- A push-down catch that holds the water tank on a floor robot. One finger frees it; the tank then slides off to the rear, and clicks in by itself when slid back.
- Datum: robot's middle x = 0, floor z = 0, y to the tail; mm.
- Tank: posts 5 across at (±15, 157), tips at z 68, with flange screws of 8 mm head; pocket floor z 54, free width 47, outer limit at radius 170.4. Stops allow 3 of downward travel from z 66.
- Springs: two, 9.4 outside, 8.2 inside, round the posts from z 54 to 66; 1.7 N each as fitted, 0.42 N/mm.
- Body's fixed tooth: 24 wide, front face y 153.8, from z 72.9 down to z 70.9.
- Pull: mop drag of about 6 N to the rear. Splashes.
- 100,000 a year.

The tooth is 2 mm high and the travel is 3, so the hook may overlap it by a little under 2 mm. It rises to z 72.6 and overlaps by 1.7; pressed down, it clears by 1.3. Its front is sloped at 30°, for the tooth to push it down as the tank slides on. The tooth shoves the hook from above the sleeves, which bind on the posts. With a friction of 0.3 a slope of 49°, which a hook 3 mm thick has room for, turns only 0.46 of the shove downward and the posts hold back as much, so the latch would jam unless a finger helped. At 30° the slope turns 0.94 downward and the posts hold back 0.39 at most. With the hook 1.7 down the springs push with 4.8 N, so 4.8 / (0.94 − 0.39) = 9 N clicks it in. The slope runs down to z 70.6, just below the tooth, and brings the front of hook and plate to y 149.3; the body ahead ends at y 148.

The hook is 16 mm wide and 4.3 mm thick at its root, where a slot from below leaves walls of 1.5 mm, so that it cools as fast as the plate. Drag of 6 N, about 4 mm up, bends it with 24 N mm, or 0.5 MPa, so plain moulded ABS is ample.

Its 2 mm plate is 44 mm wide and carries two sleeves, 8 mm long, that slide on the posts. They keep the plate from tilting when the finger presses at one end, and they fit inside the springs and guide them. The screw heads hold the plate down on its springs.

Toward the rear a hollow ridge rises to z 74.6 as the finger's pad. At full travel the springs push back with 2 × (1.7 + 3 × 0.42) = 5.9 N. The pad lies about 10 mm behind the posts, and plate and sleeves guide over 10 mm, so both ends of the guide bear on the posts as hard as the finger presses. With a friction of 0.3 the finger needs 5.9 / (1 − 2 × 0.3) = 15 N, which one finger still manages; at 0.5 the latch would lock.

The model, in build123d:

```python
"""Tank latch."""

import math
from build123d import *

DRAFT, FINE = 1, 0.6  # degrees: usual draft, and on tall ribs and cores
THIN = 2
SIDES = (1, -1)  # left, right


def both(*points):
    """Each point on the left side, and its twin on the right."""
    return [(s * x, *rest) for x, *rest in points for s in SIDES]


def tan(degrees):
    return math.tan(math.radians(degrees))


BOSS_S = 5
RIM_NECK = (171.3, 77.3)
PLATE_LOW = 72.9
LATCH_Z = 66
LATCH_POSTS = both((15, 157))


def cut(*solids):
    add(list(solids), mode=Mode.SUBTRACT)


def keep(solid):
    add(solid, mode=Mode.INTERSECT)


def post(x, y, z0, z1, d, draft=DRAFT):
    """A round feature, d across at z0, that tapers toward z1."""
    plane, high = Plane((x, y, z0), x_dir=(1, 0, 0), z_dir=(0, 0, z1 - z0)), abs(z1 - z0)
    return Solid.make_cone(d / 2, d / 2 - high * tan(draft), high, plane) if draft else Solid.make_cylinder(d / 2, high, plane)


def boss(x, y, tip, root, d, draft=FINE):
    """A round feature, d across at its tip."""
    return post(x, y, tip, root, d, -draft)


def shape(points, plane=Plane.XY):
    """A face through points: (u, v) a corner, (u, v, r) a rounded corner, (u, v, "arc") the middle of an arc."""
    with BuildSketch(plane) as face:
        with BuildLine():
            for a, b, c in zip(points, points[1:] + points[:1], points[2:] + points[:2]):
                if b[-1] == "arc":
                    ThreePointArc(a[:2], b[:2], c[:2])
                elif a[-1] != "arc":
                    Line(a[:2], b[:2])
        make_face()
        for u, v, r in (p for p in points if len(p) == 3 and p[2] != "arc" and p[2] > 0):
            fillet(face.vertices().sort_by_distance((u, v, 0))[0], r)
    return face.sketch.face()


def ring(profile, start=0, sweep=360):
    """A profile (r, z) revolved about z, from the angle start."""
    return Solid.revolve(shape(profile, Plane.XZ), sweep, Axis.Z).rotate(Axis.Z, start)


def grown(points, by, r=0):
    """A counter-clockwise polygon moved outward, its corners rounded."""
    out = []
    for a, b, c in zip(points[-1:] + points[:-1], points, points[1:] + points[:1]):
        u, v = (Vector(b[:2]) - Vector(a[:2])).normalized(), (Vector(c[:2]) - Vector(b[:2])).normalized()
        mitre = Vector(u.Y + v.Y, -u.X - v.X) * (by / (1 + u.dot(v)))
        radius = b[2] if len(b) == 3 else r
        out.append((b[0] + mitre.X, b[1] + mitre.Y, radius and max(radius + math.copysign(1, u.cross(v).Z) * by, 0.5)))
    return out


def raised(face, z0, z1, draft=DRAFT):
    """A face extruded from z0 to z1 with draft."""
    face, high = face if face.normal_at().Z > 0 else -face, abs(z1 - z0)
    solid = Solid.extrude_taper(face, (0, 0, high), draft) if draft else Solid.extrude(face, (0, 0, high))
    return (solid if z1 > z0 else solid.mirror(Plane.XY)).translate((0, 0, z0))


def prism(points, z0, z1, r=0, draft=DRAFT, grow=0):
    """A polygon, at size on z0, that tapers toward z1; with a negative draft it widens."""
    if draft < 0:
        return prism(points, z1, z0, r, -draft, grow - abs(z1 - z0) * tan(draft))
    return raised(shape(grown(list(points), grow, r)), z0, z1, draft)


def block(x0, x1, y0, y1, z0, z1, r=0, draft=DRAFT, grow=0):
    (x0, x1), (y0, y1) = sorted((x0, x1)), sorted((y0, y1))
    return prism([(x0, y0), (x1, y0), (x1, y1), (x0, y1)], z0, z1, r, draft, grow)


def box(x0, x1, y0, y1, z0, z1, r=0):
    return block(x0, x1, y0, y1, z0, z1, r, 0)


def across(points, x0, x1):
    """A profile (y, z) extruded along x."""
    return Solid.extrude(shape(points, Plane.YZ.offset(x0)), (x1 - x0, 0, 0))


top, rear = LATCH_Z + THIN, RIM_NECK[0] - 1.2
with BuildPart() as latch:
    add(box(-22, 22, 149.3, 175, LATCH_Z, top, 1))
    keep(post(0, 0, LATCH_Z, 80, 2 * rear))
    add(block(-22, 22, 150, 175, top, 74.6) & ring([(rear - 7, top), (rear - 0.04, top), (rear - 0.2, 74.6, 1.2), (rear - 6.8, 74.6)], 70, 40))
    cut(block(-20, 20, 150, 175, LATCH_Z, 72.8) & ring([(rear - 5.1, LATCH_Z), (rear - 2, LATCH_Z), (rear - 2.2, 73), (rear - 4.9, 73)], 70, 40))
    add(across([(149.3, top), (153.6, top), (153.5, PLATE_LOW - 0.3), (152.9, PLATE_LOW - 0.3), (149.4, PLATE_LOW - 2.3)], -8, 8) & block(-8, 8, 140, 160, top, 80))  # hook, its front sloped at 30 degrees
    cut(block(-6.5, 6.5, 150.8, 152.1, LATCH_Z, 70))  # slot that keeps the hook's walls thin
    add([post(x, y, LATCH_Z, LATCH_Z - 8, 7.8, FINE) for x, y in LATCH_POSTS])  # guide sleeves
    cut(*[boss(x, y, top, LATCH_Z - 8, BOSS_S + 0.3) for x, y in LATCH_POSTS])

result = latch.part
```
